I need the lower half of a greased gearbox that turns a wiping disc. Datum: disc axis, Z from the glass, X and Y across.

- Output shaft: bearing 8 x 16 x 5 on the axis, Z 18 to 23, up to 150 N radial, free to float endways.
- Two 3 mm gear pins from Z 20 up, at (21.86, -9.42) and (39.45, 5). Their gears start at Z 23.4 and 28.8.
- Gear tips: 37.1 on the axis, 35 and 25.9 on the pins.
- Motor: face at Y 21, axis X 23, Z 38, pilot 10, two M2.5 screws 16 apart along X. Its worm drives the wheel on the second pin.
- Lid: joint at Z 33; it holds the shaft's other bearing, the bearing at the worm's far end and the pins' upper ends, and must line up.
- Floor below: Z 19 to 21, holes 20.2 on the axis and 6.5 at the pins. 2.9 mm screws at (-18, 18), (-8, -24.5), (48.5, -15), landing at Z 31.
- The disc's web turns at Z 16.3; its hub, 11.2 across, rises through the case to the bearing at Z 18.

Quantity: 100,000 a year.

Gear centres must stay put under load and warmth, so I choose glass-filled nylon, PA6-GF30, injection moulded with 1.6 mm walls that follow the gears' outline.

The bearing seat is bored to 16.01 mm after moulding, as a moulded bore with draft wouldn't hold the ring square. The outside of that seat is the 20 mm spigot that centres the case in the floor; it ends at Z 16.8, 0.5 mm clear of the disc's web. The pin bosses pass through the floor too and fix the angle. The pins press into 2.97 mm holes.

The motor's wall belongs to the case and rises past the joint to Z 45. Motor axis and wheel pin then come from one piece, which protects the worm's centre distance. The far ends of worm and pin sit in the lid, which must keep the same distance. One slide forms the wall's face and holes.

Two 3 mm pegs, far apart, press into the lid and bring the two bearing seats into line.

The model, in FreeCAD:

```python
"""Gear case."""

import math
import FreeCAD as App
import Part
from FreeCAD import Vector

WALL = 2
THIN = 1.6                       # the case's wall
DRAFT = 0.6                      # bosses, and the motor wall's inside
CASE_DRAFT = 1
ROOT_R = 0.6
SHUT_OFF = 3                     # lean of the motor wall's ends
BIG_CLEAR = 3.2
FLOOR_Z = 19
DECK_Z = FLOOR_Z + WALL
MODULE = 0.7
PINION_TEETH = 17
WHEEL_TEETH = 35
MIDDLE_TEETH = 48
OUTPUT_TEETH = 51
WORM_D = 8.4
MOTOR_X, MOTOR_Y, AXLE_Z = 23, 21, 38
WHEEL_AT = (MOTOR_X + (WORM_D + MODULE * WHEEL_TEETH) / 2, 5)
OUTPUT_CENTRES = MODULE * (OUTPUT_TEETH + PINION_TEETH) / 2
MIDDLE_CENTRES = MODULE * (MIDDLE_TEETH + PINION_TEETH) / 2
WHEEL_REACH = math.hypot(*WHEEL_AT)
MIDDLE_ANGLE = math.atan2(WHEEL_AT[1], WHEEL_AT[0]) - math.acos(
    (OUTPUT_CENTRES ** 2 + WHEEL_REACH ** 2 - MIDDLE_CENTRES ** 2) / (2 * OUTPUT_CENTRES * WHEEL_REACH))
MIDDLE_AT = (OUTPUT_CENTRES * math.cos(MIDDLE_ANGLE), OUTPUT_CENTRES * math.sin(MIDDLE_ANGLE))
MIDDLE_Z = 23.4
PINION_Z = 28.8
PIN_D = 3
PIN_Z = 20
PIN_BOSS = 6.2
GEAR_ROOM, END_PLAY, SEAT_PLAY = 0.85, 0.2, 0.01           # the bearing seats are bored H7
CASE_SPLIT, CASE_TOP, CASE_PILOT, MOTOR_WALL_W = 33, 45, 20, 25
CASE_SCREWS = [(-18, 18), (-8, -24.5), (48.5, -15)]
CASE_PEGS = [(-22, 11.5), (51.5, -9.5)]
PEG_D = 3
PEG_H = 2.5
LOW_BEARING, LOW_BEARING_Z = (8, 16, 5, 10.6), 18          # 688, sealed: bore, outside, width, inner ring
MOTOR_PILOT = 10
MOTOR_HOLES = 16
ORIGIN = [(0, 0)]


def tan(degrees):
    return math.tan(math.radians(degrees))


def polar(r, degrees):
    return Vector(r * math.cos(math.radians(degrees)), r * math.sin(math.radians(degrees)), 0)


def posts(places, root, tip, d, draft=DRAFT):
    """Drafted bosses or cored bores from height root to height tip, d across at the tip."""
    length = abs(tip - root)
    way = Vector(0, 0, 1 if tip > root else -1)
    return [Part.makeCone(d / 2 + length * tan(draft), d / 2, length, Vector(x, y, root), way) for x, y in places]


def rounds(places, z0, z1, d):
    return [Part.makeCylinder(d / 2, z1 - z0, Vector(x, y, z0)) for x, y in places]


def lead_ins(places, z, d, into, size=0.3):
    """Chamfers the mouths of holes that run from height z upward (into = 1) or downward (-1)."""
    return [Part.makeCone(d / 2 + size, d / 2 - size, 2 * size, Vector(x, y, z), Vector(0, 0, into))
            for x, y in places]


def seats(places, mouth, floor, d, stock=0):
    """Bores that fit, and so have no draft; stock is left on their wall for boring."""
    bores = rounds(places, min(mouth, floor), max(mouth, floor), d - 2 * stock)
    return bores + lead_ins(places, mouth, d, 1 if floor > mouth else -1)


def slot(a, b, width):
    """A face with round ends, centred on a and b."""
    along = (b - a).normalize() * (width / 2)
    side = Vector(-along.y, along.x, 0)
    return Part.Face(Part.Wire([
        Part.LineSegment(a - side, b - side).toShape(),
        Part.Arc(b - side, b + along, b + side).toShape(),
        Part.LineSegment(b + side, a + side).toShape(),
        Part.Arc(a + side, a - along, a - side).toShape(),
    ]))


def belt(circles, z):
    """The line of a taut belt round circles (x, y, r) that are listed anticlockwise."""
    runs = []
    for (x0, y0, r0), (x1, y1, r1) in zip(circles, circles[1:] + circles[:1]):
        runs.append(math.degrees(math.atan2(y1 - y0, x1 - x0) - math.acos((r0 - r1) / math.hypot(x1 - x0, y1 - y0))))
    edges = []
    for k, (x, y, r) in enumerate(circles):
        start = runs[k - 1] % 360
        sweep = (runs[k] - runs[k - 1]) % 360
        edges.append(Part.makeCircle(r, Vector(x, y, z), Vector(0, 0, 1), start, start + sweep))
        x1, y1, r1 = circles[(k + 1) % len(circles)]
        edges.append(Part.makeLine(Vector(x, y, z) + polar(r, runs[k]), Vector(x1, y1, z) + polar(r1, runs[k])))
    return Part.Wire(edges)


def case_outline(z, grow):
    tip = lambda teeth: MODULE * (teeth / 2 + 1) + GEAR_ROOM + grow
    corner = (MOTOR_X + MOTOR_WALL_W / 2 + 1, MOTOR_Y - THIN - 3, 3 + grow)
    return belt([(0, 0, tip(OUTPUT_TEETH)), (*MIDDLE_AT, tip(MIDDLE_TEETH)), (*WHEEL_AT, tip(WHEEL_TEETH)), corner], z)


def case_body(bottom, grow):
    """The drafted outline from height bottom up to the split."""
    shrink = (CASE_SPLIT - bottom) * tan(CASE_DRAFT)
    return Part.makeLoft([case_outline(bottom, grow - shrink), case_outline(CASE_SPLIT, grow)], True, True)


def case_ears(z):
    """Ears of the three screws and the two pegs."""
    centres = [(0, 0), (0, 0), (WHEEL_AT[0] - 10, 0), (0, 0), (WHEEL_AT[0] - 10, 0)]
    widths = [7, 7, 7, 6.4, 6.4]
    ears = []
    for p, c, width in zip(CASE_SCREWS + CASE_PEGS, centres, widths):
        a, c = Vector(*p, z), Vector(*c, z)
        b = a + (c - a).normalize() * 4.2
        ears.append(slot(a, b, width).extrude(Vector(0, 0, -WALL)))
    return ears


def motor_wall_width(z):
    return MOTOR_WALL_W + 2 * (CASE_SPLIT - z) * tan(SHUT_OFF)


def motor_wall_holes():
    axle = Vector(MOTOR_X, MOTOR_Y, AXLE_Z)
    inward = Vector(0, -1, 0)
    pins = [Part.makeCylinder(MOTOR_PILOT / 2 + 0.05, 2 * THIN, axle, inward)]
    for x in (-MOTOR_HOLES / 2, MOTOR_HOLES / 2):
        pins.append(Part.makeCylinder(1.35, 2 * THIN, axle + Vector(x, 0, 0), inward))
    pins.append(Part.makeCone(MOTOR_PILOT / 2 + 0.45, MOTOR_PILOT / 2 - 0.35, 0.8, axle, inward))
    return pins


stock = 0

_, seat_d, seat_w, _ = LOW_BEARING
floor = DECK_Z + THIN

case = case_body(DECK_Z, THIN).fuse(case_ears(CASE_SPLIT)).removeSplitter()
room = case_body(floor, 0)
room = room.makeFillet(ROOT_R, [e for e in room.Edges if abs(e.CenterOfMass.z - floor) < 0.01])
case = case.cut(room)
case = case.cut(rounds(CASE_SCREWS, CASE_SPLIT - WALL, CASE_SPLIT, BIG_CLEAR))

# pegs, a light press in the lid, that bring its bearing seats into line
case = case.fuse(rounds(CASE_PEGS, CASE_SPLIT, CASE_SPLIT + PEG_H - 0.5, PEG_D)
                 + posts(CASE_PEGS, CASE_SPLIT + PEG_H - 0.5, CASE_SPLIT + PEG_H, PEG_D - 1, draft=45))

# motor wall: square outside, drafted inside; its ends lean to suit the gap in the lid that takes it
sections = []
for z in (DECK_Z, CASE_TOP):
    x0, x1 = MOTOR_X - motor_wall_width(z) / 2, MOTOR_X + motor_wall_width(z) / 2
    y0 = MOTOR_Y - THIN - (CASE_TOP - z) * tan(DRAFT)
    sections.append(Part.makePolygon([Vector(x0, y0, z), Vector(x1, y0, z), Vector(x1, MOTOR_Y, z),
                                      Vector(x0, MOTOR_Y, z), Vector(x0, y0, z)]))
case = case.fuse(Part.makeLoft(sections, True, True)).removeSplitter()
case = case.cut(motor_wall_holes())

# seat of the floating bearing, whose outside is the spigot in the floor below
case = case.fuse(posts(ORIGIN, DECK_Z, LOW_BEARING_Z - 1.2, CASE_PILOT - 0.1)
                 + rounds(ORIGIN, DECK_Z, LOW_BEARING_Z + seat_w, CASE_PILOT)).removeSplitter()
case = case.cut(seats(ORIGIN, LOW_BEARING_Z + seat_w, LOW_BEARING_Z - END_PLAY, seat_d + SEAT_PLAY, stock))
case = case.cut(rounds(ORIGIN, 0, LOW_BEARING_Z, seat_d - 3))

# pin bosses, which also fix the case's angle in the floor below
case = case.fuse(rounds([MIDDLE_AT, WHEEL_AT], FLOOR_Z, DECK_Z, PIN_BOSS))
for place, top in ((MIDDLE_AT, MIDDLE_Z - END_PLAY), (WHEEL_AT, PINION_Z - END_PLAY)):
    case = case.fuse(posts([place], DECK_Z, top, PIN_BOSS)).removeSplitter()
    case = case.cut(seats([place], top, PIN_Z, PIN_D - 0.03))

result = case.removeSplitter()
Part.show(result)
```
